Lengths of five-bar trunking (160 A, 690 V) meet in a stack drawn tight by one M12 bolt; this part separates the poles. Datum: the bolt axis. Poles repeat every 23 mm: a 4 mm bar between two 3 mm copper plates. The plates are 94 x 28 mm with a hump 30 wide and 42 high; their ends flare 2 mm outward and reach 57 mm from the axis. A steel nut plate, 94 x 28 with a 46 mm hump, lies on the first insulator and must not turn. The bolt's sleeve is 16 mm across. Each bar, its edges rounded, bears on a plate over 30 x 21 mm. Expect 10.4 kN for years at about 75 °C. Housing ends stand 130 mm apart, covers 62 mm. Slack plates must keep 8 mm of air to the covers; poles need 10 mm of creepage. Yearly: 20,000.

The clamp force stays on this part for years while it is warm, so I press it from BMC, a thermoset that doesn't soften. Over two bar overlaps the pressure is 10,400 / (2 x 30 x 21) = 8 MPa.

The clamped middle is 13 mm thick, which is what the 23 mm pitch leaves beside a 10 mm pole. Around it a 4 mm web, 124 x 52 mm, stands between the flared plate ends and leaves each about 2.4 mm. The shortest surface path between poles is 13 mm, along the bore.

Four rims on each face hold the copper plates and the nut plate by their long edges. They rise 2.5 mm, less than a 3 mm plate, so the force stays on the copper. Horns 59 mm high let a slack stack drop only 1.5 mm, which keeps the humps just over 8 mm from the cover. Both faces are alike, with one degree of draft from the middle plane.

CAD program (CadQuery, mm):

```python
"""Joint insulator."""

import cadquery as cq

SIDES = (-1, 1)
PITCH = 23
BAR_T = 4
INSULATOR_L, INSULATOR_H = 124, 52
PLATE_L = 94
PLATE_H = 28
HUMP_L = 30
HUMP_H = 46
CONTACT_T = 3
POLE_T = BAR_T + 2 * CONTACT_T
SLEEVE_D = 16


def joint_outline(gap=0):
    """The hump makes up for the section that the bolt hole takes, and keys into the insulator."""
    inner = cq.selectors.BoxSelector(
        (-HUMP_L / 2 - gap - 1, -PLATE_H / 2 - gap - 1, -1),
        (HUMP_L / 2 + gap + 1, PLATE_H / 2 + gap + 1, 1),
    )
    return (
        cq.Sketch()
        .rect(PLATE_L + 2 * gap, PLATE_H + 2 * gap)
        .rect(HUMP_L + 2 * gap, HUMP_H + 2 * gap)
        .clean()
        .vertices(">X or <X or >Y or <Y")
        .fillet(2 + gap)
        .reset()
        .vertices(inner)
        .fillet(2 - gap)
        .reset()
    )


face, rim_l, rim_h = (PITCH - POLE_T) / 2, 40, 9

plate = (
    cq.Sketch()
    .rect(INSULATOR_L, INSULATOR_H)
    .push([(a * (INSULATOR_L - 7) / 2, 0) for a in SIDES])
    .rect(7, INSULATOR_H + 7)  # horns that keep the stack level between the covers
    .reset()
    .clean()
)
rims = [(a * (HUMP_L + rim_l + 0.4) / 2, b * (PLATE_H + rim_h + 0.2) / 2) for a in SIDES for b in SIDES]
rim_outlines = cq.Sketch().push(rims).rect(rim_l, rim_h).reset().vertices().fillet(2).reset()

part = (
    cq.Workplane("XY")
    .placeSketch(plate)
    .extrude(2, taper=1)
    .union(cq.Workplane("XY").placeSketch(joint_outline(0.5)).extrude(face, taper=1))
    # hold the plates by their long edges
    .union(cq.Workplane("XY").placeSketch(rim_outlines).extrude(face + CONTACT_T - 0.5, taper=1))
    .cut(
        cq.Workplane("YX", origin=(0, 0, face))
        .circle((SLEEVE_D + 0.5) / 2)
        .extrude(face, taper=1)
    )
)

result = part.mirror("XY", union=True)
```
